A spring between a car's steering shaft and its pinion, whose twist works the power steering valve. Heights are from the floor of a pocket in the pinion's head.
- Rate about 2 N m a degree. Stops in the gear limit the twist to 5° each way.
- Below the floor, the pinion has a hole 8.5 mm across for 3 mm, then 8 mm across to 19 mm deep. The bar's foot must be fast in it, without play.
- The hollow shaft surrounds the bar: a 10 mm bush from 0.3 to 10.3, then a 10 mm bore from 22 up to its top at 152.
- At 145 a 4 mm cross pin joins bar and shaft, fitted once the valve has been balanced.
- Oil must not climb out past the bar; a 7.3 x 1.5 O-ring is available.
- 100,000 a year, each good for the car's life.

The rate sets the waist. At 6.5 mm across and 104 mm long, about 117 mm with blends and ends, it gives 2.1 N m a degree. The full 5° then takes 10.4 N m, or some 190 MPa of shear, which is modest for heat-treated 42CrMo4. Rod of that steel is turned without a later hardening step that could bend it.

Stress would gather where the waist meets the thicker ends, so 8 mm tapers lead into it.

The foot has a 7.96 mm pilot to start it straight, then 7 mm of knurl at 8.08 mm that grips in the pinion's 8 mm hole. A shoulder lands on the pocket's floor and sets the height. Above it a 9.97 mm journal runs in the shaft's bush.

The top is also 9.97 mm and fits the shaft's bore. It carries the O-ring groove, below the 4 mm pin hole, so that oil doesn't reach the pin. That hole is drilled through shaft and bar together at balancing.

The part in CadQuery (millimetres):

```python
"""Torsion bar. The floor of the pinion's pocket is at z = 50 (DOG_H)."""

import cadquery as cq

SHAFT_TOP = 202
DOG_H = 50
BAR_D, BAR_SEAL_H, BAR_PIN, BAR_PIN_H = 10, 187, (4, 16), 195  # the pin's hole is drilled and reamed through shaft and bar together, once the valve is centred
BAR_FOOT = 8
KNURL_H = (40, 47)
BAR_END = BAR_D - 0.03
BAR_KNURL = BAR_FOOT + 0.08
WAIST = 6.5
BAR_PILOT = BAR_FOOT - 0.04
BAR = [(7, 33), (BAR_PILOT, 34), (BAR_PILOT, KNURL_H[0] - 0.5), (BAR_KNURL, KNURL_H[0]), (BAR_KNURL, KNURL_H[1]), (7.6, KNURL_H[1]), (7.6, DOG_H), (BAR_END, DOG_H), (BAR_END, 62), (WAIST, 70), (WAIST, 174),
       (BAR_END, 182), (BAR_END, SHAFT_TOP - 1), (8, SHAFT_TOP)]  # 2 N m a degree; the foot is drawn at the size to which its knurl is pressed
BAR_GROOVE = (7.6, BAR_SEAL_H - 1, BAR_SEAL_H + 1)


def turned(profile):
    """A solid profile of (diameter, height) points, closed to the z axis and turned about it."""
    points = [(0, profile[0][1]), *((d / 2, z) for d, z in profile), (0, profile[-1][1])]
    return cq.Workplane("XZ").polyline(points).close().revolve(360, (0, 0, 0), (0, 1, 0))


def ring(bore, outside, start, end):
    return cq.Workplane("XY").workplane(offset=start).circle(outside / 2).circle(bore / 2).extrude(end - start)


pin_hole = cq.Workplane("YZ", origin=(0, 0, BAR_PIN_H)).circle(BAR_PIN[0] / 2).extrude(20, both=True)

bar = turned(BAR).cut(ring(BAR_GROOVE[0], BAR_D, *BAR_GROOVE[1:])).cut(pin_hole)

result = bar
```
